- When a toy robot falls on its face, this part carries the push from a ball in front of its belly to a lever inside.
- Datum: y along the push, rear positive.
- Guide: an ABS tube from y = -17 to -3.1, bore 2.8 mm at its front end and slightly wider behind. The part is put in from the rear.
- Lever: its face rests at y = -1.35 and moves back 1.9 mm.
- Ball: pressed on afterwards from the front. Its centre lies at y = -43.5. Its flat lies at y = -40.5 and has a ribbed socket for a 2 mm pin, 3.6 mm deep.
- The part must not drop out forward.
- Load: 17 N along it in a hard fall. It must slide back under a light spring, without grease.
- 100,000 a year.

Pushed fully in, the ball's centre still stands 24.6 mm in front of the tube, so buckling sets how stiff it must be. At 2.6 mm in plain acetal, clamped at the tube's mouth, the limit would be π² × 2,600 × 2.24/(4 × 24.6²) = 24 N. But the tube holds the rod loosely, at two ends 13.9 mm apart, so the rod bends inside it too. That puts 1.32 in place of π/2, and the limit drops to 1.32² × 2,600 × 2.24/24.6² = 16.8 N.

This is just short of the 17 N, and the play alone lets the ball stand 0.7 mm off line, so a rod in plain acetal could bow out sideways in a hard fall. It can't simply grow to 3 mm: behind the tube the frame's side wall stands 1.5 mm from its axis, and it would rub there. So it is moulded in acetal with 25% glass fibre, at about 8,000 N/mm², which lifts the limit to 1.32² × 8,000 × 2.24/24.6² = 52 N, three times the load. The rod has 0.2 mm of play at the tube's mouth, and acetal slides on ABS dry. The glass wears the tube faster, but the strokes are short and few. It wears the mould too, so the cavities are of hardened steel.

The rear end is rounded and stops 0.05 mm short of the lever. Just behind the tube, two flat lugs make the rod 4 mm across, so it can't leave forward. Nothing in front of them is thicker than the rod, which lets it enter from behind. A 2 mm spigot, 3 mm long, takes the ball.

The rod is moulded lying in the parting plane, so both lugs draw without a slide. The gate is on the spigot's end, where the ball hides it and the working end stays clean.

CAD program (build123d, mm):

```python
"""Belly rod, in acetal with 25% glass fibre: in plain acetal it could buckle in a hard fall."""

import math
from build123d import *

PLATE_Y = (-4.3, -3.1)
ROD = 2.6
ROD_TIP = 2.0
BELLY_Y = (-1.4, -40.5)


def spot(axis, level, u, v):
    return Vector(*{"X": (level, u, v), "Y": (u, level, v), "Z": (u, v, level)}[axis])


def rectangle(u0, u1, v0, v1, radius=0):
    return [(u0, v0, radius), (u1, v0, radius), (u1, v1, radius), (u0, v1, radius)]


def contour(corners, axis, level, inset=0.0):
    """A closed wire through the corners, with their radii, moved inward by inset."""
    points = [Vector(c[0], c[1]) for c in corners]
    sense = math.copysign(1, sum(a.cross(b).Z for a, b in zip(points, points[1:] + points[:1])))
    bends = []
    for k, point in enumerate(points):
        before, after = (point - points[k - 1]).normalized(), (points[(k + 1) % len(points)] - point).normalized()
        turn = math.atan2(before.cross(after).Z, before.dot(after))
        point += Vector(0, 0, sense).cross(before + after) * (inset / (1 + before.dot(after)))
        radius = max(corners[k][2] - inset * math.copysign(1, turn * sense), 0.2) if corners[k][2:] and corners[k][2] else 0
        reach, bulge = radius * math.tan(abs(turn) / 2), radius / math.cos(turn / 2) - radius
        bend = (point - before * reach, point + (after - before).normalized() * bulge, point + after * reach) if radius else (point,)
        bends.append([spot(axis, level, p.X, p.Y) for p in bend])
    edges = []
    for bend, following in zip(bends, bends[1:] + bends[:1]):
        if len(bend) == 3:
            edges.append(Edge.make_three_point_arc(*bend))
        if (following[0] - bend[-1]).length > 1e-6:
            edges.append(Edge.make_line(bend[-1], following[0]))
    return Wire(edges)


def prism(corners, axis, start, end, draft=0.0, widest=None):
    """An outline extruded along an axis. With draft it narrows from start, or both ways from widest."""
    if not draft:
        return Solid.extrude(Face(contour(corners, axis, start)), spot(axis, end - start, 0, 0))
    levels = (start, end) if widest is None else (start, widest, end)
    slope = math.tan(math.radians(draft))
    return Solid.make_loft([contour(corners, axis, level, abs(level - levels[-2]) * slope) for level in levels], ruled=True)


def turned(corners, axis, at=(0, 0)):
    """A half section (radius, level) revolved about an axis."""
    line = Axis(spot(axis, 0, *at), spot(axis, 1, 0, 0))
    plane = Plane(line.position, x_dir=spot(axis, 0, 1, 0), z_dir=spot(axis, 0, 1, 0).cross(line.direction))
    return Solid.revolve(Face(plane * contour(corners, "Z", 0)), 360, line)


span = BELLY_Y
lug_from = PLATE_Y[1] + 0.05
lug_to = PLATE_Y[1] + 1.05

root, end = span
tip = end + math.copysign(3, end)
with BuildPart() as rod:
    add(turned([(0, root), (ROD / 2, root, 0.6), (ROD / 2, end), (ROD_TIP / 2, end), (ROD_TIP / 2, tip, 0.3), (0, tip)], "Y"))
    add(prism(rectangle(lug_from, lug_to, -2, 2), "X", -0.6, 0.6))

result = rod.part
```
